- Two cranks half a turn apart leave a rocking couple in a diaphragm pump. One of these at each end of the crank row must cancel 27,000 g·mm² of it.
- Datum: the shaft's axis and the middle of the row.
- Position: clamped between the eccentric's end at 42.15 mm and a ring at 48.65 mm, so the two weights' centres are 90.8 mm apart. Each must supply 27,000 / 90.8, about 300 g·mm, opposite the throw.
- Shaft: 11.97 mm, with a key 4 mm wide on the throw side. The key's top is 7.5 mm from the axis.
- The row is clamped with about 6 kN, so faces out of parallel would bend the shaft.
- Room: it turns in a bore of 47 mm.
- Speed 1,425 rpm, in a closed crankcase at air pressure.
- Quantity: 6,000 a year.

The weight needs 300 g·mm within a 47 mm bore and 6.5 mm of length, so mass must lie far out on one side only. A half disc of 22.5 mm radius does that and clears the bore by 1 mm. A hub of 11 mm radius completes it round the shaft.

Check: 2/3 × (22.5³ − 11³) × 6.5 mm × 0.0068 g/mm³ = 296 g·mm, with a little more from the keyway cut on the light side. At speed it pulls with only 0.0003 kg·m × 149² = 6.7 N.

The outline is the same through the whole thickness and has no undercut. At 6,000 a year I press and sinter it in steel, and the keyway comes out of the die with it. Both faces are then ground parallel, because the nut's clamping force passes through them.

The bore is 12.1 mm, so the weight slides on easily. The keyway, 4.06 mm wide, sets its angle, and 3.2 mm of hub remains over it.

The part in FreeCAD (millimetres):

```python
"""Balance weight. Stands outboard, opposite the throw. The pair cancels the couple of all that turns and of half of what rises and falls.
The z axis is the shaft's axis and points outboard; z = 0 is the face against the eccentric, 42.15 mm from the middle of the row. The throw is toward +x."""

import math

import FreeCAD as App
import Part
from FreeCAD import Vector

WEIGHT_R, WEIGHT_HUB, WEIGHT_BORE, WEIGHT_T = 22.5, 11, 12.1, 6.5
KEY_ROOF = 7.8
KEYWAY_W = 4.06
FILLET_R = 2


def keyed_bore(d):
    bore = Part.makeCylinder(d / 2, WEIGHT_T)
    keyway = Part.makeBox(KEY_ROOF, KEYWAY_W, WEIGHT_T, Vector(0, -KEYWAY_W / 2, 0))
    return bore.fuse(keyway).removeSplitter()


def weight_section():
    r = FILLET_R
    m = r * math.sqrt(0.5)
    # heights of the fillet centres, at the rim and at the hub
    rim_y = math.sqrt((WEIGHT_R - r) ** 2 - r ** 2)
    hub_y = math.sqrt((WEIGHT_HUB + r) ** 2 - r ** 2)
    k_rim = WEIGHT_R / (WEIGHT_R - r)
    k_hub = WEIGHT_HUB / (WEIGHT_HUB + r)

    sides = []
    rim_ends = []
    hub_ends = []
    for side in (1, -1):
        hub_end = Vector(r * k_hub, side * hub_y * k_hub, 0)
        flat_in = Vector(0, side * hub_y, 0)
        flat_out = Vector(0, side * rim_y, 0)
        rim_end = Vector(-r * k_rim, side * rim_y * k_rim, 0)
        sides.append([
            Part.Arc(hub_end, Vector(r - m, side * (hub_y - m), 0), flat_in).toShape(),
            Part.LineSegment(flat_in, flat_out).toShape(),
            Part.Arc(flat_out, Vector(-r + m, side * (rim_y + m), 0), rim_end).toShape(),
        ])
        rim_ends.append(rim_end)
        hub_ends.append(hub_end)

    rim = Part.Arc(rim_ends[0], Vector(-WEIGHT_R, 0, 0), rim_ends[1]).toShape()
    hub = Part.Arc(hub_ends[1], Vector(WEIGHT_HUB, 0, 0), hub_ends[0]).toShape()
    upper, lower = sides
    return Part.Face(Part.Wire(upper + [rim] + lower[::-1] + [hub]))


weight = weight_section().extrude(Vector(0, 0, WEIGHT_T))

result = weight.cut(keyed_bore(WEIGHT_BORE))
Part.show(result)
```
